- Holds the moving end of a cable chain high behind the motor of a lifting axis, and rises with it.
- Datum: the rear face and underside of the axis's top plate, and its middle line.
- Foot: seats on a spacer 26 mm behind that face. Four M5 screws from the rear, 6 and 19 mm up, 35 and 47 mm to the side.
- Chain end: a bracket whose side face stands 30 mm from the middle. Its two M4 threads, 9 mm deep, lie 381 and 393 mm up and 32 mm to the rear. The screws are 20 mm long and enter from outside.
- Motor plugs: up to 27 mm either side of the middle and 40 mm to the rear, from 258 to 369 mm up. They pull off to the rear.
- Load: about 10 N at the top in any level direction.
- 50 a year.

The chain must end above the plugs, yet the plugs need a free way out to the rear. The mast therefore stands beside them, its inner edge straight at 30 mm from the middle and 3 mm clear.

It is a flat profile, so it is laser cut from 12 mm 6061 plate and then drilled. The thickness leaves 3.75 mm of metal either side of the M4 holes, which run edgewise through the neck.

The foot is 22 mm wide for two rows of M5 screws. From 50 mm up the mast tapers, and from 300 mm to its top at 400 mm it is 12 mm wide. There a 20 mm screw passes through and still enters the bracket by 8 mm.

At the start of the taper, 10 N at the chain's screws bends it with about 3,400 N mm, or 6.5 MPa. Stiffness matters more: the top gives about 1 mm, which a chain tolerates.

CAD program (CadQuery, mm):

```python
"""Chain mast. The origin is the brief's datum; x is up, y to the side and -z to the rear."""

import cadquery as cq

CLEARANCE = {4: 4.5, 5: 5.5, 6: 6.6, 8: 9}

Y_HEIGHT = 194
BLOCK = 130
END_T = 25
TOP_AT = 205
CHAIN_PITCH, CHAIN_FIXED, CHAIN_MOVING = 28, 15, 2
UPRIGHT_Z = Y_HEIGHT + BLOCK / 2 + 10
Z_PIVOT = 179
MAST_Y, MAST_W, MAST_T, MAST_OUT, MAST_NECK, MAST_KNEE = 30, 22, 12, 26, 12, 300
Z_END_AT = UPRIGHT_Z + Z_PIVOT + (CHAIN_FIXED - CHAIN_MOVING) * CHAIN_PITCH - Y_HEIGHT - TOP_AT
MAST_BOLTS = (20, 32)
MAST_L = Z_END_AT - 13

foot, neck = MAST_Y + MAST_W, MAST_Y + MAST_NECK
mast = (
    cq.Workplane("XY", origin=(0, 0, -MAST_OUT))
    .polyline([(0, MAST_Y), (MAST_L, MAST_Y), (MAST_L, neck), (MAST_KNEE, neck), (2 * END_T, foot), (0, foot)])
    .close()
    .extrude(-MAST_T)
)

mast_screws = (
    cq.Workplane("XY", origin=(END_T / 2, MAST_Y + MAST_W / 2, -MAST_OUT))
    .rarray(2 * 6.5, 2 * 6, 2, 2)
    .circle(CLEARANCE[5] / 2)
    .extrude(-MAST_T)
)
neck_screws = (
    cq.Workplane("XZ", origin=(0, MAST_Y, -MAST_OUT - MAST_T / 2))
    .pushPoints([(Z_END_AT - b, 0) for b in MAST_BOLTS])
    .circle(CLEARANCE[4] / 2)
    .extrude(-MAST_NECK)
)

result = mast.cut(mast_screws).cut(neck_screws)
```
